A welded machine base needs a rail along its front and one along its back, 120 a year in all. Measured from the middle of the rail's length and from its underside, levelling feet with M16 studs stand at 0 and ±878 mm, on a line 20 mm inside the deck's edge; their threads are in plates below the rail, and the studs reach 43 mm above the underside. The deck lies 60 mm up and ends at ±900 mm, where 3 mm end plates must finish flush with it, and 40 mm wide end rails meet the inner face at ±880 mm; on the front rail, cross rails of the same width meet it at 0 and ±600 mm. The rail carries up to 3000 N spread along it, and on a poor floor the middle foot may hang free.

With the middle foot hanging, the rail spans 1756 mm, and 3000 N spread over it bend it with 3000 × 1.756 / 8 = 660 N·m. I use S235 tube, 60 × 40 × 3 mm, standing on its narrow side.

The weakest place is the middle, where the foot's hole takes 18 mm out of the lower wall. About 6.7 cm³ of section modulus remain there, so the stress is near 100 MPa, well under the steel's 235 MPa.

The holes go through the lower wall only. At 18 mm they clear the M16 studs, which turn in the plates below, and the hollow leaves 14 mm above the stud tips. The top wall stays whole under the deck.

The tube is sawn to 1794 mm, which leaves room for a cap at each end, then drilled, welded and coated with the frame.

CAD program (CadQuery, mm):

```python
"""Base long rail. The origin is the middle of the tube, 30 mm above its underside."""

import cadquery as cq

DECK_T = 3.04
HALF_L = 900
TUBE = 40
RAIL_H = 60
TUBE_WALL = 3
FOOT_X = 878

length = 2 * (HALF_L - DECK_T)

rail = (
    cq.Workplane("XY")
    .box(length, TUBE, RAIL_H)
    .edges("|X")
    .fillet(TUBE_WALL)
    .cut(cq.Workplane("XY").box(length, TUBE - 2 * TUBE_WALL, RAIL_H - 2 * TUBE_WALL))
)

# room for the feet's studs
stud_holes = (
    cq.Workplane("XY", origin=(0, 0, -RAIL_H / 2))
    .pushPoints([(x, 0) for x in (-FOOT_X, 0, FOOT_X)])
    .circle(18 / 2)
    .extrude(RAIL_H / 2)
)

result = rail.cut(stud_holes)
```
